The battery modules of a home storage tower stand in series. In the tower's base, this part joins two contacts of the lowest connector and so closes the loop.

- Contacts: two round tails, 10 mm across, pointing down with their ends level. They are 24 mm apart and tapped M5.
- The screws have washers 11 mm across; washer and head together are 4.7 mm high.
- Current: 50 A lasting, 55 A for 15 minutes, in still air. Keep to 2.5 A/mm² or less between the contacts.
- An insulating cup encloses the joint. At the part's level it is 16 x 42 mm inside, centred between the contacts, and its floor lies 7.5 mm below the tails.
- The contact faces must not corrode in ten years at -10 to 55 °C.
- Quantity: 20,000 a year.

Two level faces 24 mm apart need nothing more than a flat bar. I blank it from copper, with both holes pierced, and tin it to keep the clamped faces from oxidising.

The section is 14 x 2 mm: 55 / 28 = 2.0 A/mm², under the limit of 2.5. Across a hole (14 - 5.5) x 2 = 17 mm² remains, but only under the washer, where the current is already passing into the contact. Between the holes the bar has 0.0175 x 0.024 / 28 = 15 µΩ, and so makes about 0.05 W at 55 A. The closed cup can shed that.

Thickness is limited by the cup: 7.5 less 4.7 for the screw leaves 2.8 mm, so 2 mm keeps the heads 0.8 mm off its floor. The width takes the 11 mm washer whole and leaves 1 mm to the cup on each side. With 7 mm beyond each hole's centre, the bar is 38 mm long.

The part in CadQuery (millimetres):

```python
"""Bridge bar."""

import cadquery as cq


def spaced(count, pitch):
    return [(k - (count - 1) / 2) * pitch for k in range(count)]


CLEAR = {3: 3.4, 4: 4.5, 5: 5.5, 6: 6.6}
BAR_W, BAR_T = 14, 2  # copper, 28 mm2
_, RETURN_Y, SERIES_Y, _ = spaced(4, 24)

centres = SERIES_Y - RETURN_Y

result = (
    cq.Workplane("XY")
    .box(centres + BAR_W, BAR_W, BAR_T, centered=(True, True, False))
    .edges("|Z")
    .fillet(3)
    .faces(">Z")
    .workplane(origin=(0, 0, BAR_T))
    .pushPoints([(x, 0) for x in spaced(2, centres)])
    .hole(CLEAR[5])
)
```
